- One of two brackets from which a drone's 14.6 kg battery hangs, and which guide it in from above.
- Datum: underside of the battery's lid, on the groove's centre line.
- Battery: side face with an upright groove 19 mm wide and 4.5 mm deep, open at the bottom, where its last 45 mm flare to 39 mm wide and 10.5 mm deep; the lid overhangs the side by 2 mm.
- Frame wall: parallel to that side, 52 mm away, its top edge 38 mm below the datum. It has two M4 threads 47 mm below the datum, 38 mm to each side.
- Leads leave the wall from 59 mm below the datum downward; stay above them.
- Load: 295 N down on each bracket at full thrust with an empty hopper.
- Dropped in by hand, many times a day, in dust and spray.
- Quantity: 800 a year.

The bracket has the same plan at every height, so it is an extrusion in 6063-T6, sawn to 57 mm. That length starts at the lid and ends just above the leads.

A 90 x 5 mm foot lies on the wall. An 18 mm wide hollow web with 3 mm walls reaches 55.5 mm, so its nose enters the groove by 3.5 mm, with 0.5 mm of play at each side and 1 mm at the bottom. The nose is solid, since the pack rubs there. Its top 15 mm is milled in by 5 mm on each side to find the groove.

The lid rests on the remaining 8 mm width over 5.5 mm: 295 / 44 = 6.7 MPa.

The load tips the bracket nose down about the foot's lower edge, 10 mm under the screws. That gives 295 x 53 / 10 = 1.6 kN, or 0.8 kN per M4 screw, which stainless screws bear easily.

CAD program (FreeCAD, mm):

```python
"""Battery rail. Z = 0 is its lower end, 57 mm under the brief's datum; X = 0 is the frame wall's face, Y = 0 the groove's centre line."""

import FreeCAD as App
import Part
from FreeCAD import Vector

AXIS_Z = 495
BLOCK_IN = 174
PACK_X = 122
PACK_LID_Z = 568
RAIL_Z = 511
RAIL_SCREW_Y = 38
RAIL_SCREW_Z = 26
RAIL_FOOT = 5
RAIL_W, RAIL_TONGUE, RAIL_NOSE, RAIL_TAPER = 18, 4, 10, (5, 15)
X = Vector(1, 0, 0)
BOTH = (1, -1)
CLEAR = {3: 3.4, 4: 4.5, 5: 5.5, 6: 6.6, 8: 8.2}

RAIL_REACH, RAIL_L = BLOCK_IN - PACK_X - 0.5 + RAIL_TONGUE, PACK_LID_Z - RAIL_Z


def prism(points, way):
    return Part.Face(Part.makePolygon([*points, points[0]])).extrude(way)


def round_corners(solid, radius, corners):
    """Fillets the upright edges that stand at the given (x, y) corners."""
    middles = [Vector(x, y, RAIL_L / 2) for x, y in corners]
    edges = [e for e in solid.Edges if any(e.CenterOfMass.distanceToPoint(m) < 0.01 for m in middles)]
    return solid.makeFillet(radius, edges)


def rail_body():
    """X from the frame wall toward the battery; the tongue runs in the pack's groove."""
    foot, side, wall = RAIL_SCREW_Y + 7, RAIL_W / 2, 3
    half = [(0, foot), (RAIL_FOOT, foot), (RAIL_FOOT, side), (RAIL_REACH, side)]
    corners = [*half, *[(x, -y) for x, y in reversed(half)]]
    inner = [(RAIL_FOOT, s * side) for s in BOTH]
    body = prism([Vector(x, y, 0) for x, y in corners], Vector(0, 0, RAIL_L))
    body = round_corners(body, 0.5, [c for c in corners if c not in inner])
    body = round_corners(body, 3, inner)

    hollow_end = RAIL_REACH - RAIL_NOSE - wall
    hollow = Part.makeBox(hollow_end - RAIL_FOOT, 2 * (side - wall), RAIL_L, Vector(RAIL_FOOT, wall - side, 0))
    hollow = round_corners(hollow, 1, [(x, s * (side - wall)) for x in (RAIL_FOOT, hollow_end) for s in BOTH])
    return body.cut(hollow)


rail = rail_body()
for s in BOTH:  # the tongue's top is tapered to find the groove
    taper = [(s * RAIL_W / 2, RAIL_L - RAIL_TAPER[1]), (s * RAIL_W / 2, RAIL_L), (s * (RAIL_W / 2 - RAIL_TAPER[0]), RAIL_L)]
    rail = rail.cut(prism([Vector(RAIL_REACH, y, z) for y, z in taper], X * -RAIL_NOSE))
for s in BOTH:
    at = Vector(RAIL_FOOT + 0.3, s * RAIL_SCREW_Y, AXIS_Z + RAIL_SCREW_Z - RAIL_Z)
    rail = rail.cut(Part.makeCylinder(CLEAR[4] / 2, RAIL_FOOT + 3 + 0.3, at, X * -1))

result = rail
Part.show(result)
```
